- A harrow's wheel shaft hangs in split iron bearings, bolted through the hollow frame rails. This part lies on the rail's top face and again between its underside and the bearing, so that the rail's thin faces are not pressed in.
- Rail: 140 mm wide, 6 mm wall, outer corners of 10 mm radius.
- Bolts: two M20, 200 mm apart on the rail's centreline, each tightened to 10 kN.
- Bearing: 56 mm wide and 250 mm long.
- The wheel can push the bearing up with 13 kN.
- 800 a year, outdoors. Cheap: it is only a spreader.

The squeeze acts on the rail's centreline, but only the side walls can carry it. The strap must therefore bridge the top or bottom face. I make it 120 mm wide, which is all the flat between the rail's rounded corners.

For one bolt, 10 kN over a 120 mm span bends the strap by 0.30 kN·m. Half its length, less the hole, gives 108 mm of working width. At 10 mm thick the stress is 167 MPa, with no help from the rail. An 8 mm plate would reach 260 MPa, above the yield of mild steel. Below the rail, with the wheel's 13 kN added and spread by the 56 mm bearing, it is about 210 MPa. So S235 is enough.

The length of 260 mm covers the bearing with 5 mm to spare at each end. The 22 mm holes allow for drilling errors in the long rails. The strap is laser-cut, flat and symmetrical, so it fits either way up, above or below.

CAD program (CadQuery, mm):

```python
"""Bearing strap. One above and one below the rail lead the bolts' squeeze into its side walls."""

import cadquery as cq

HOLE = {8: 9, 12: 13.5, 16: 17.5, 20: 22, 24: 26}  # ISO 273 clearance holes
STRAP_T = 10
BLOCK_SPAN, BLOCK_STRAP = 200, (120, 260)


def flat(w, h, t, holes=(), d=0, r=8):
    plate = cq.Workplane("XY").rect(w, h).extrude(t).edges("|Z").fillet(r)
    if holes:
        plate = plate.cut(cq.Workplane("XY").pushPoints(holes).circle(d / 2).extrude(t))
    return plate


BLOCK_HOLES = [(0, s * BLOCK_SPAN / 2) for s in (-1, 1)]

result = flat(*BLOCK_STRAP, STRAP_T, BLOCK_HOLES, HOLE[20])
```
